Four of these hold a battery holder to two legs of a drone. Each leg is a laminate tube, 16 mm outside and up to 0.1 mm over, with no hole where the clamp goes. The height must be adjustable at assembly.

Put the origin on the leg's axis, x toward the holder. The holder's back is a 2 mm sheet whose near face is at x = 15, with a 4.5 mm hole on the x axis. Its screw comes from the far side and must not touch the leg.

At full throttle each clamp sees about 30 N along the leg and 50 N square to it. On the side away from the holder a payload stands close, so stay within 25 mm of the axis there. The next clamp is 58 mm along the leg. Outdoors, 640 a year.

The leg has no hole to bolt through, so the piece must grip by friction without crushing laminate. A slit collar does that, and slides until its screw is tightened.

It is milled from 6061: outline and 16.15 mm bore from one end, then slit and screw hole from the side. The collar is 22 mm across and 18 mm long, which spreads the grip. Opposite the holder a 1.5 mm slit runs through an ear 12 mm wide. An M3 screw crosses it 15.5 mm from the axis, with a clearance hole in one half and thread in the other. The ear ends at 20 mm, inside the limit.

Toward the holder an 18 mm wide pad ends flat at x = 15. Its M4 thread runs through to the bore. An M4 × 8 screw through the 2 mm sheet reaches x = 9, 1 mm short of the tube. Fillets of 4.2 mm blend ear and pad into the collar.

CAD program (build123d, mm):

```python
"""Leg clamp."""

import math
from build123d import *

CLEAR = {3: 3.4, 4: 4.5}
LEAD_IN = 0.4  # chamfer at the mouth of a seat
TUBE_PLAY = 0.15
SLIT_W = 1.5
LEG_D = 16
COLLAR_D, CLAMP_EAR_W, CLAMP_EAR_X, CLAMP_EAR_R = 22, 12, 15.5, 4.5
HOLDER_OFF = 15
LEG_CLAMP_H, LEG_CLAMP_PAD_W, LEG_CLAMP_BLEND = 18, 18, 4.2
DOWN = (Align.CENTER, Align.CENTER, Align.MAX)


def turn(point, angle):
    """A point of the plane, turned about the origin."""
    c, s = math.cos(math.radians(angle)), math.sin(math.radians(angle))
    return (point[0] * c - point[1] * s, point[0] * s + point[1] * c)


def bore(d, depth):
    Cylinder(d / 2, depth, align=DOWN, mode=Mode.SUBTRACT)


def seat(d, depth):
    """A bore with a lead-in at its mouth."""
    bore(d, depth)
    Cone(d / 2, d / 2 + LEAD_IN, LEAD_IN, align=DOWN, mode=Mode.SUBTRACT)


def facing(origin, way):
    """A location whose z points out of the work along way."""
    return Location(Plane(origin=origin, z_dir=way))


def inside_corners(sketch):
    """The concave corners of a sketch's outline."""
    face, found = sketch.faces()[0], []
    for v in face.outer_wire().vertices():
        ring = [Vector(v) + Vector(*turn((0.2, 0), a + 3)) for a in range(0, 360, 10)]
        if sum(face.is_inside(p) for p in ring) > 19:
            found.append(v)
    return found


def collar_section(ear_way, arm_to, arm_w, blend):
    """A slit collar round a leg: an ear on one side for the screw, an arm on the other."""
    with BuildSketch() as section:
        Circle(COLLAR_D / 2)
        for reach, width in ((ear_way * (CLAMP_EAR_X + CLAMP_EAR_R), CLAMP_EAR_W), (arm_to, arm_w)):
            with Locations((reach / 2, 0)):
                Rectangle(abs(reach), width)
        fillet(inside_corners(section), blend)
    return section.sketch


with BuildPart() as clamp:
    extrude(collar_section(-1, HOLDER_OFF, LEG_CLAMP_PAD_W, LEG_CLAMP_BLEND), LEG_CLAMP_H / 2, both=True)
    with Locations(*[facing((0, 0, s * LEG_CLAMP_H / 2), (0, 0, s)) for s in (1, -1)]):
        seat(LEG_D + TUBE_PLAY, LEG_CLAMP_H)
    with Locations((-COLLAR_D / 2 - CLAMP_EAR_R, 0, 0)):
        Box(COLLAR_D, SLIT_W, LEG_CLAMP_H, mode=Mode.SUBTRACT)
    with Locations(facing((-CLAMP_EAR_X, -CLAMP_EAR_W / 2, 0), (0, -1, 0))):
        bore(3, CLAMP_EAR_W)
        bore(CLEAR[3], CLAMP_EAR_W / 2)
    with Locations(facing((HOLDER_OFF, 0, 0), (1, 0, 0))):
        bore(4, HOLDER_OFF)

result = clamp.part
```
